A drone lands on two skids joined by a pair of springy legs-in-one, each crossing under the belly from skid to skid. Design that member.

- Datum: midway between its two supports, at the height of their pins.
- Supports: forks 14.2 mm wide at 105 mm to each side, with M4 cross bolts lying level. The member may rock in them.
- Feet: skid centres 317 mm to each side, 282 mm down and 50 mm toward the aircraft's end. Foot fittings have a 14.2 mm bore that starts 10 mm from the skid's centre. The feet can slide apart.
- Under the body it must stay between the belly, 9.7 mm above the datum, and a payload plate, 13.6 mm below.
- Each takes half of a 21.3 kg landing at 1.7 m/s, without lasting bend. Allow about 40 mm of sink and 350 N a foot.
- 240 a year; the maker sends most heat treatment out.

The member is a spring, so strength decides the material. At 350 N and 212 mm from support to foot, 14 x 2.5 mm tube with a section modulus of 223 mm³ sees 333 MPa. As the feet slide out the lever grows, and the stress reaches an estimated 420 MPa. 6061-T6 yields at 240 MPa; 7075-T6 holds to 455.

The middle is straight for 235 mm, through both forks and between belly and plate. Each side then turns 36° at a radius of 100 mm and 38° at 290 mm, and ends in a straight leg for the foot fitting. The whole bow lies in one plane, which leans 10° to reach the feet, so one bending plane is enough.

The tight bend stretches the outside by 14 / 200 = 7%, too much for hard 7075. The tube is therefore quenched, bent soft, drilled and only then aged. At room temperature it stays soft for only an hour or so after the quench: if that is sent out, the tubes are bent there at once, or travel and wait in dry ice. The 4.1 mm bolt holes lie level, near the line of least bending stress.

The model, in CadQuery:

```python
"""Arch. Bent soft, freshly quenched (W temper), then aged to T6; it is never bent or straightened once it is hard.
The origin is the datum, but the bow is drawn upright: fitted, it is turned 10 degrees about x, which carries the feet toward +y and brings the bolt holes level."""

import math
import cadquery as cq

ARM_Z = 346
ARCH_D = 14
ARCH_WALL = 2.5
ARCH_TOP = 235
ARCH_Z = -55
ARCH_LEAN = 10
SHOULDER_R, SHOULDER_SWEEP, LEG_R, LEG_SWEEP = 100, 36, 290, 38
TEE_H = 12.6
TEE_W = 17
TEE_SEAT = 10
TEE_ROUND = 5
SHOE_T = 1.6
BRACKET_X = 105
ARCH_BOLT_HOLE = 4.1
LEG_FALL = SHOULDER_SWEEP + LEG_SWEEP
sin, cos, tan = (lambda a: math.sin(math.radians(a))), (lambda a: math.cos(math.radians(a))), (lambda a: math.tan(math.radians(a)))
SHOULDER = (ARCH_TOP / 2 + SHOULDER_R * sin(SHOULDER_SWEEP), SHOULDER_R * (cos(SHOULDER_SWEEP) - 1))
KNEE = (SHOULDER[0] + LEG_R * (sin(LEG_FALL) - sin(SHOULDER_SWEEP)), SHOULDER[1] + LEG_R * (cos(LEG_FALL) - cos(SHOULDER_SWEEP)))
TEE_ROLL = math.degrees(math.atan(1 / tan(LEG_FALL) / cos(ARCH_LEAN)))
SKID_Z = (TEE_H / 2 - TEE_ROUND) * cos(TEE_ROLL) + (TEE_W / 2 - TEE_ROUND) * sin(TEE_ROLL) + TEE_ROUND + SHOE_T - ARM_Z  # the skid's centre, from the plane of the drone's arms; a shoe under each foot fitting stands on the ground
SHIN = ((ARCH_Z - SKID_Z) / cos(ARCH_LEAN) + KNEE[1]) / sin(LEG_FALL)
FOOT = (KNEE[0] + (SHIN - TEE_SEAT) * cos(LEG_FALL), KNEE[1] - (SHIN - TEE_SEAT) * sin(LEG_FALL))

path = (
    cq.Workplane("XZ")
    .moveTo(-FOOT[0], FOOT[1])
    .lineTo(-KNEE[0], KNEE[1])
    .tangentArcPoint((-SHOULDER[0], SHOULDER[1]), relative=False)
    .tangentArcPoint((-ARCH_TOP / 2, 0), relative=False)
    .lineTo(ARCH_TOP / 2, 0)
    .tangentArcPoint(SHOULDER, relative=False)
    .tangentArcPoint(KNEE, relative=False)
    .lineTo(*FOOT)
    .wire()
)

foot_plane = cq.Plane(
    origin=(-FOOT[0], 0, FOOT[1]),
    xDir=(0, 1, 0),
    normal=(cos(LEG_FALL), 0, sin(LEG_FALL)),
)
arch = (
    cq.Workplane(foot_plane)
    .circle(ARCH_D / 2)
    .circle(ARCH_D / 2 - ARCH_WALL)
    .sweep(path)
)

bolt_plane = cq.Plane(
    origin=(0, 0, 0),
    xDir=(1, 0, 0),
    normal=(0, -cos(ARCH_LEAN), sin(ARCH_LEAN)),
)
bolt_holes = (
    cq.Workplane(bolt_plane)
    .pushPoints([(-BRACKET_X, 0), (BRACKET_X, 0)])
    .circle(ARCH_BOLT_HOLE / 2)
    .extrude(ARCH_D, both=True)
)

result = arch.cut(bolt_holes)
```
